A robot vacuum carries its mop water in a tank joined for good to the underside of its dust bin, and both slide out to the rear together. Datum: floor under the robot's centre, rear +y, mm.

1. The bin's ABS floor is at z 27. Its outline there is 131.2 wide, from y 40.4 to 166.1, with the rear rounded to radius 168.9 and the front corners to 4.6. At y 138 each side has a groove 20.8 long and 3 deep.
2. A 1.5 mm lip under the bin's floor, set 1.85 in from its edge, locates the tank. It runs along the front and both sides as far as y 124; there is none at the rear.
3. The robot's floor lies at z 15. Behind radius 147.5 there is none, and the tank is the outside. It must stay above a line that rises from z 12 at radius 146 by 32 in 42.
4. In the front wall: outlet valve Ø5 at x -54, z 19.6; filler plug Ø7 at x 48, z 21.5; air valve Ø4 at x -42, z 20.5. All grip up to 2 mm of wall.
5. Capacity: 120 ml or more, with the level visible.
6. 60,000 a year.

Only 12 mm of height is free, so the tank uses the bin's whole outline and has no lid of its own. It is an open tub, and the bin's floor closes it.

- Clear ABS shows the level and welds to the ABS bin, which makes a watertight seam without a gasket.
- Walls are 1.8 thick, so the valves and the plug grip them. The floor is 1.6.
- Inside, about 128 × 122 × 10.4 mm, less the sloping rear and the rounded corners, gives about 140 ml.
- At the rear the underside slopes up, 0.6 above the given line, so it can't catch on a door sill.
- The side grooves carry on down from the bin, which keeps the weld on one outline at the front and the sides. At the rear the slope ends the tank's rim at radius 164.9, so the weld there runs under the bin's floor, 1.2 to 4 mm inside its edge.
- All three holes are in the front wall and parallel, so one slide cores them.

The model, in FreeCAD:

```python
"""Water tank."""

import math
import FreeCAD as App
import Part
from FreeCAD import Vector

THIN_WALL = 1.6
THICK_WALL = 3
DRAFT = 0.6
LEAN = math.tan(math.radians(DRAFT))
BELLY_Z, BELLY_R = 12, 146
FLOOR_Z = BELLY_Z + THICK_WALL
BIN_X, BIN_Y, BIN_Z, BIN_WALL, BIN_CORNER_R = 66, (40, 166.5), (27, 66), 1.8, 5
HASP_Y = 138
HASP_W = 14
HASP_RECESS = 3
VALVE_X, VALVE_Z, VALVE_D, FILLER_X, FILLER_Z, FILLER_D = -54, 19.6, 5, 48, 21.5, 7
AIR_VALVE_AT, AIR_VALVE_D = (-42, 20.5), 4


def under_belly(rise=0):
    """All that lies below the belly and its chamfer."""
    corners = [(0, 0), (0, BELLY_Z + rise), (BELLY_R, BELLY_Z + rise),
               (BELLY_R + 42, BELLY_Z + 32 + rise), (BELLY_R + 42, 0), (0, 0)]
    profile = Part.Face(Part.makePolygon([Vector(r, 0, z) for r, z in corners]))
    return profile.revolve(Vector(0, 0, 0), Vector(0, 0, 1), 360)


def bin_outline(inset, z):
    """The bin's plan, drawn in by the inset, with the groove in each side; its front corners are rounded."""
    x, front, back, r = BIN_X - inset, BIN_Y[0] + inset, BIN_Y[1] - inset, BIN_CORNER_R - inset
    groove_x = BIN_X - HASP_RECESS - inset
    groove_half = HASP_W / 2 + 3 + inset
    side = [
        (x, front + r),
        (x, HASP_Y - groove_half),
        (groove_x, HASP_Y - groove_half),
        (groove_x, HASP_Y + groove_half),
        (x, HASP_Y + groove_half),
        (x, back),
    ]
    points = [Vector(px, py, z) for px, py in side]
    points += [Vector(-px, py, z) for px, py in reversed(side)]

    left, right = Vector(-x + r, front, z), Vector(x - r, front, z)
    k = r * math.sqrt(0.5)
    left_mid = Vector(-x + r - k, front + r - k, z)
    right_mid = Vector(x - r + k, front + r - k, z)
    edges = Part.makePolygon(points).Edges
    edges += [
        Part.Arc(points[-1], left_mid, left).toShape(),
        Part.LineSegment(left, right).toShape(),
        Part.Arc(right, right_mid, points[0]).toShape(),
    ]
    return Part.Wire(edges)


def bin_inset(z):
    return (BIN_Z[1] - z) * LEAN


def bin_body(start, end, wall=0):
    """The bin between two heights, drawn in by the wall; it narrows downward by the draft."""
    outlines = [bin_outline(bin_inset(z) + wall, z) for z in (start, end)]
    return Part.makeLoft(outlines, True, True)


def tank_holes():
    holes = [
        (VALVE_X, VALVE_Z, VALVE_D),
        (FILLER_X, FILLER_Z, FILLER_D),
        (*AIR_VALVE_AT, AIR_VALVE_D),
    ]
    return [Part.makeCylinder(d / 2, 4, Vector(x, BIN_Y[0] - 1, z), Vector(0, 1, 0)) for x, z, d in holes]


top = BIN_Z[0]
tank = bin_body(FLOOR_Z, top).cut(under_belly(0.6))
tank = tank.cut(bin_body(FLOOR_Z + THIN_WALL, top, BIN_WALL).cut(under_belly(2.8)))
for hole in tank_holes():
    tank = tank.cut(hole)

result = tank.removeSplitter()
Part.show(result)
```
